A micro servo stands upright inside a robot gripper and needs a seat. x runs forwards from the wrist axis, y across from the gripper's middle.

- Servo case: x = 57.4 to 69.6, y = −6.7 to 16.1. It passes up through the seat's level.
- Its ears lie under the seat, with screw holes for M2 at (63.5, −9.2) and (63.5, 18.6). Screws come from below.
- For service the servo must leave forwards, towards +x.
- Supports: an upright plate 3 mm thick, centred on y = −15.5, with slots for 4 mm tabs at x = 59 and 68; and the gripper's back, front face at x = 44.5 and 3 mm thick, with a slot for a 5 mm tab at y = 17.
- At stall: 0.18 N m about the output at (63.5, 10), and about 17 N there towards the back.
- 150 a year.

Because the servo leaves forwards, the seat is a C that is open at the front. It is cut by laser from 3 mm acrylic, and the two 2.2 mm screw holes are cut in the same run: the kerf is only about 0.2 mm wide, so a hole may be smaller than the sheet is thick.

The notch is 23.05 mm long for the 22.8 mm case and starts 0.25 mm behind it. Each ear has an arm of the C above it. At stall the torque loads each ear with only 0.18 / 0.0278 = 6.5 N.

Two tabs hold the shelf in the side support. From the far ear an arm 7.5 mm wide runs straight back to the third tab. It lies close to the output's line, so it takes most of the 17 N push directly. That spares the strip behind the case, which is only 3 mm wide and the shelf's weakest place. A 2 mm radius eases the corner where arm and strip meet.

The model, in CadQuery:

```python
"""Servo shelf. It reaches from the post to the back. The gripper's servo hangs under it, and slides out of its notch toward the fingers."""

import cadquery as cq

T = 3  # cast acrylic sheet
RELIEF = 0.5  # radius in the corners of notches and slots
CORNER = 1  # radius of outer corners
M2_HOLE = 2.2
MICRO_LENGTH, MICRO_WIDTH, MICRO_PITCH, MICRO_NOSE = 22.8, 12.2, 27.8, 6.1
MICRO_MIDDLE = MICRO_NOSE - MICRO_LENGTH / 2

SERVO_PLAY = 0.25  # behind the case, and in all along its length
WRIST_L = 40
GRIPPER_X = WRIST_L + T / 2  # its rear face
MODULE = 2
TEETH = 10
GEAR_X, GEAR_Y = 63.5, MODULE * TEETH / 2
STRUT_W = 18
STRUT_Y = -15.5
STRUT_TAB, STRUT_TAB_X = 4, 4.5
MICRO_EARS = [(GEAR_X, GEAR_Y + MICRO_MIDDLE + end * MICRO_PITCH / 2) for end in (-1, 1)]
SHELF_ARM_Y, SHELF_TAB = (14.5, 22), 5
SHELF_TAB_Y = 17

notch_x, right, near, back = GEAR_X - MICRO_WIDTH / 2 - SERVO_PLAY, GEAR_X + STRUT_W / 2, STRUT_Y + T / 2, GRIPPER_X + T
left, (inner, outer) = notch_x - T, SHELF_ARM_Y

outline = (
    cq.Workplane("XY")
    .polyline([(left, near), (right, near), (right, outer), (back, outer), (back, inner), (left, inner)])
    .close()
    .extrude(T)
    .edges(cq.selectors.NearestToPointSelector((right, outer, T / 2)))
    .fillet(3 * CORNER)
    .edges(cq.selectors.NearestToPointSelector((left, inner, T / 2)))
    .fillet(2 * CORNER)
)
strut_tabs = (
    cq.Workplane("XY")
    .pushPoints([(GEAR_X - STRUT_TAB_X, STRUT_Y), (GEAR_X + STRUT_TAB_X, STRUT_Y)])
    .rect(STRUT_TAB, T)
    .extrude(T)
)
back_tab = cq.Workplane("XY").center(GRIPPER_X + T / 2, SHELF_TAB_Y).rect(T, SHELF_TAB).extrude(T)
notch = (
    cq.Workplane("XY")
    .box(STRUT_W, MICRO_LENGTH + SERVO_PLAY, T, centered=(False, True, False))
    .edges("|Z")
    .fillet(RELIEF)
    .translate((notch_x, GEAR_Y + MICRO_MIDDLE, 0))
)
shelf = (
    outline.union(strut_tabs)
    .union(back_tab)
    .cut(notch)
    .faces(">Z")
    .workplane(origin=(0, 0, 0))
    .pushPoints(MICRO_EARS)
    .hole(M2_HOLE)
)

result = shelf
```
